Five bottles of calibration solution stand in a row on a plastic tray, and a robot dips a probe into their necks. Make the stand that keeps them in line and upright. The tray carries their weight.

Zero is the first bottle's axis at the tray's floor. The others follow at 82 mm along x. Each bottle is 45 mm across with a straight body up to about 75 mm, and its neck is 18 mm wide inside. The free space runs from x = −53 to 374 mm and from y = −34 to 35 mm. Two raised pads on the tray, 13 × 40 mm and 5 mm high, are centred at x = −40 and 358 mm; use them to locate the stand. It must lift out for washing, and will meet dilute acid. The yearly number is 400.

The stand only steadies the bottles, so a bent bridge is enough: a top plate with a leg at each end. At 400 a year, laser cutting and two bends need no special tool. I use 1.5 mm aluminium 5052, which bends well, with powder coating against the acid.

The top is 416 × 66 mm and stands 64 mm high, so it holds each bottle high on its straight body. The holes are 46 mm, 1 mm over the bottle before coating. That leaves 10 mm of plate on each side of them.

Between the bottles are four more holes of 30 mm, with 3 mm of metal left to each neighbour.

The legs stand just outside the two pads, with about 1 mm of play, so the stand can't wander along the row. It has no fastening and lifts straight off.

It also drops over the pads turned end for end. The row of holes lies 5 mm off the middle between the legs, so every bottle would then stand 10 mm off its place, and the probe would come down on the rim of the neck. The two pads are alike, so no shape of leg can bar this, and a mark has to show which way is right. The laser cuts the word LEFT, 8 mm high, through the front left corner of the top, where it reads upright from the front. Its strokes are 1.5 mm wide, so that the coating doesn't fill them, and at least 3 mm of metal is left to the first hole and to the edge.

CAD program (build123d, mm):

```python
"""Standards rack, from the outer left end and the underside of its top.

That is 49 left of the first bottle's axis and 62.5 above the tray's floor; the legs point to -z."""

import math
from build123d import *

CHASSIS_T, SKIN_T = 2, 1.5
PAN_Z = 14
TRAY_T = 2
TRAY_Z = PAN_Z + CHASSIS_T
BOTTLE_X = -503
BOTTLE_PITCH = 82
BOTTLE_D = 45
STANDARDS_X, STANDARDS_W, STANDARDS_TOP = (-552, -136), 66, 82
MARK_X, MARK_Y = (9.5, 16.5, 23.5, 30.5), (-28.25, -25, -21.75)  # middles of the letters L, E, F and T, and of their level strokes
LETTER, STROKE = (5, 8), 1.5
ADD, CUT, KEEP = Mode.ADD, Mode.SUBTRACT, Mode.INTERSECT
WAY = {"+x": (1, 0, 0), "-x": (-1, 0, 0), "+y": (0, 1, 0), "-y": (0, -1, 0), "+z": (0, 0, 1), "-z": (0, 0, -1)}


def about(middle, size):
    return middle - size / 2, middle + size / 2


def across(axis, at):
    """The sketch plane square to an axis: (y, z) across x, (x, z) across y, (x, y) across z."""
    return {"x": Plane.YZ.offset(at), "y": Plane.XZ.offset(-at), "z": Plane.XY.offset(at)}[axis]


def rects(points, width, height, r=0, angle=0):
    with BuildSketch(mode=Mode.PRIVATE) as sketch, Locations(*points):
        RectangleRounded(width, height, r, rotation=angle) if r else Rectangle(width, height, rotation=angle)
    return sketch.sketch


def rect(u, v, r=0):
    return rects([(sum(u) / 2, sum(v) / 2)], u[1] - u[0], v[1] - v[0], r)


def discs(points, d, bore=0):
    with BuildSketch(mode=Mode.PRIVATE) as sketch, Locations(*points):
        Circle(d / 2)
        if bore:
            Circle(bore / 2, mode=CUT)
    return sketch.sketch


def outline(corners):
    """A polygon; a third number rounds that corner."""
    with BuildSketch(mode=Mode.PRIVATE) as sketch:
        Polygon(*[c[:2] for c in corners], align=None)
        for u, v, r in (c for c in corners if len(c) > 2):
            fillet(sketch.vertices().sort_by_distance((u, v, 0))[0], r)
    return sketch.sketch


def pad(axis, span, sketch, mode=ADD):
    extrude(across(axis, span[0]) * sketch, span[1] - span[0], dir=WAY["+" + axis], clean=mode != CUT, mode=mode)


def pocket(axis, span, sketch):
    pad(axis, span, sketch, CUT)


def folded(corners, t, flanges):
    """A sheet from z = 0 to t with its outer corners given counter-clockwise, and square flanges bent at a radius of t.

    A flange is (edge, height) or (edge, height, from, to), measured outside; a negative height folds it down."""
    points, bend = [Vector(*c) for c in corners], 2 * t
    count = len(points)
    ways = [(points[(k + 1) % count] - points[k]).normalized() for k in range(count)]
    inward = [Vector(-w.Y, w.X) for w in ways]
    inset = [bend * any(f[0] == k for f in flanges) for k in range(count)]
    flat = []
    for k in range(count):
        a, b = inward[k - 1], inward[k]
        turn = a.X * b.Y - a.Y * b.X
        flat.append(points[k] + Vector(inset[k - 1] * b.Y - inset[k] * a.Y, inset[k] * a.X - inset[k - 1] * b.X) / turn)
    pad("z", (0, t), outline([(p.X, p.Y) for p in flat]))
    for edge, height, *span in flanges:
        way, start, end = ways[edge], flat[edge], flat[(edge + 1) % count]
        ear = t - 0.2 if abs(way.X) > 0.5 else bend
        ears = [0, 0] if span else [ear * bool(inset[edge - 1]), ear * bool(inset[(edge + 1) % count])]
        if span:
            along = Vector(abs(way.X), abs(way.Y))
            start, end = (start + along * (s - start.dot(along)) for s in sorted(span, reverse=way.dot(along) < 0))
        up = math.copysign(1, height)
        plane = Plane(start + Vector(0, 0, t * (up < 0)), x_dir=-inward[edge], z_dir=-way * up)
        plane = plane if plane.y_dir.Z * up > 0 else Plane(plane.origin, x_dir=-inward[edge], z_dir=way * up)
        with BuildSketch(mode=Mode.PRIVATE) as knee:
            with Locations((0, bend)):
                Circle(bend)
                Circle(t, mode=CUT)
            Rectangle(bend, bend, align=Align.MIN, mode=KEEP)
        extrude(plane * knee.sketch, (end - start).length, dir=way)
        extrude(Pos(-way * ears[0]) * (plane * rect((t, bend), (bend, abs(height)))), (end - start).length + sum(ears), dir=way)


def box_corners(u, v):
    """Edges 0 to 3 are the lower, right, upper and left one."""
    return [(u[0], v[0]), (u[1], v[0]), (u[1], v[1]), (u[0], v[1])]


BOTTLES = [BOTTLE_X + BOTTLE_PITCH * k for k in range(5)]

height = STANDARDS_TOP - TRAY_Z - TRAY_T
with BuildPart() as rack:
    folded(box_corners((0, STANDARDS_X[1] - STANDARDS_X[0]), about(0, STANDARDS_W)), SKIN_T, [(1, -height), (3, -height)])
    pocket("z", (0, SKIN_T), discs([(x - STANDARDS_X[0], 0) for x in BOTTLES], BOTTLE_D + 1))
    pocket("z", (0, SKIN_T), discs([(x + BOTTLE_PITCH / 2 - STANDARDS_X[0], 0) for x in BOTTLES[:-1]], 30))
    # The word LEFT shows which way round the stand goes
    stems = [(x - (LETTER[0] - STROKE) / 2, MARK_Y[1]) for x in MARK_X[:3]] + [(MARK_X[3], MARK_Y[1])]
    bars = [(MARK_X[0], MARK_Y[0]), *[(MARK_X[1], y) for y in MARK_Y], *[(MARK_X[2], y) for y in MARK_Y[1:]], (MARK_X[3], MARK_Y[2])]
    pocket("z", (0, SKIN_T), rects(stems, STROKE, LETTER[1]))
    pocket("z", (0, SKIN_T), rects(bars, LETTER[0], STROKE))

result = rack.part
```
